Behind the suction mouth of a cleaning robot, a soft lip keeps the dirt that the brush throws back from escaping under the body.

Datum: floor under the robot's centre; x right, y ahead, z up, in mm.
- Guard plate above: underside z 5.2; mouth x −69 to 74, with its rear edge at y −44.5 on the underside.
- Screws, 2.2 mm, pass through at x −60.5, −18.5, 23.5 and 65.5, y −54.2.
- A stiff strip presses the part on the guard from below, from y −58 to −45.9.
- The lip should almost touch a hard floor, yield to grit and thresholds, and spring back.
- Driving speed 0.3 m/s; wet and dry floors.
- 50,000 a year.

The lip has to fold thousands of times and stay soft when wet, so it is silicone. An L section does both jobs: a flat flange to clamp and a lip that hangs from its front edge.

The lip stands 0.1 mm behind the mouth's edge and spans its full 143 mm. It ends 0.4 mm above the floor, which closes most of the gap without constant rubbing. It is 1.1 mm thick at the root and thins to about 0.8 mm at the tip. Its rear face is 0.2 mm clear of the strip.

The flange is 0.8 mm thick and 12.9 mm deep. Four 3 mm holes let the screws pass freely and keep the soft part from creeping out.

It has no undercut, so a simple two-part pressing mould makes it; the lip's 2° sides help it out.

The model, in FreeCAD:

```python
"""Scraper."""

import math

import FreeCAD as App
import Part
from FreeCAD import Vector

ROLLER = (-30, 18)
MOUTH_X = (-69, 74)
MOUTH_W = 28
ROLLER_MID = sum(MOUTH_X) / 2
GUARD_Z = (5.2, 7.2)
SCRAPER_SCREWS = [(ROLLER_MID + x, -54.2) for x in (-63, -21, 21, 63)]


def rect(x0, x1, y0, y1, z):
    return Part.makePolygon([
        Vector(x0, y0, z),
        Vector(x1, y0, z),
        Vector(x1, y1, z),
        Vector(x0, y1, z),
        Vector(x0, y0, z),
    ])


def drafted(x0, x1, y0, y1, z0, z1, draft):
    """The rectangle, laid at z0 and drawn out to z1; it narrows on the way, or widens if the draft is negative."""
    d = abs(z1 - z0) * math.tan(math.radians(draft))  # draft in degrees
    return Part.makeLoft([
        rect(x0, x1, y0, y1, z0),
        rect(x0 + d, x1 - d, y0 + d, y1 - d, z1),
    ], True, True)


low, y = GUARD_Z[0], ROLLER[0] - MOUTH_W / 2 - 0.6

scraper = Part.makeBox(MOUTH_X[1] - MOUTH_X[0], y + 57.5, 0.8, Vector(MOUTH_X[0], -57.5, low - 0.8))
scraper = scraper.fuse(drafted(*MOUTH_X, y - 1.1, y, low - 0.8, 0.4, 2)).removeSplitter()
scraper = scraper.cut([Part.makeCylinder(3 / 2, 2, Vector(sx, sy, low - 1)) for sx, sy in SCRAPER_SCREWS])

result = scraper
Part.show(result)
```
